Hose water must not get in where a plastic hood meets its flat metal plate. The drone has one hood at the nose and one at the tail, with the same joint: 2,000 seals a year.

Datum: the plate's centre, x across, y up; all is symmetric about x = 0. The hood's flange has its corners at (104, -56), (122, -35), (122, 20), (105, 52) and (70, 58), rounded 7 to 10 mm. The outside of the hood's wall meets the flange at (65, -50), (116, -31), (116, 17) and (68, 52); the wall is 2.5 mm thick and the room inside it must stay open.

Four M4 screws at (±100, 44) and (±98, -49) pull the hood down on 8 mm round pads, which hold flange and plate 1.4 mm apart. Hoods come off for service and go back on the same seal. Expect sun, pesticide and 35 °C days.

The pads fix the gap at 1.4 mm, so the free choice is how thick and how soft the seal is. Closed-cell foam 2 mm thick is squeezed by 30%. That closes it against water with little force, so four M4 screws and a plastic flange are enough, and it springs back when the hood comes off.

The outer edge lies 1 mm inside the flange, so that squeezed foam does not stand out. The inner edge follows the inside of the hood's wall. That leaves a band about 7.5 mm wide at its narrowest.

Holes of 8.6 mm clear the pads. At least 8 mm of foam remains between each hole and the room, so a wet screw thread stays outside the seal. A flat shape with plain holes is stamped out of sheet on a steel-rule die, whose low price suits 2,000 a year.

CAD program (CadQuery, mm):

```python
"""Hood gasket."""

import cadquery as cq


def symmetric(half):
    """The corners of an outline, from those of its right half."""
    return [*half, *[(-p[0], *p[1:]) for p in reversed(half)]]


HOOD_WALL = 2.5
FOAM_T = 2
PAD_D = 8
HOOD_SECTION = symmetric([(65, -50), (116, -31), (116, 17), (68, 52)])
HOOD_FLANGE = symmetric([(104, -56, 7), (122, -35, 10), (122, 20, 10), (105, 52, 7), (70, 58, 10)])
HOOD_SCREWS = [(100, 44), (-100, 44), (98, -49), (-98, -49)]
FLANGE_INSET = 1


def inset(points, by):
    """A convex outline drawn in by the same distance all round."""
    return cq.Workplane("XY").polyline([p[:2] for p in points]).close().offset2D(-by, "intersection")


def make_hood_gasket():
    gasket = inset(HOOD_FLANGE, FLANGE_INSET).extrude(FOAM_T)
    for x, y, radius in HOOD_FLANGE:
        corner = cq.selectors.NearestToPointSelector((x, y, FOAM_T / 2))
        gasket = gasket.edges("|Z").edges(corner).fillet(radius - FLANGE_INSET)

    gasket = gasket.cut(inset(HOOD_SECTION, HOOD_WALL).extrude(FOAM_T))
    return (
        gasket.faces(">Z")
        .workplane(origin=(0, 0, 0))
        .pushPoints(HOOD_SCREWS)
        .hole(PAD_D + 0.6)
    )


result = make_hood_gasket()
```
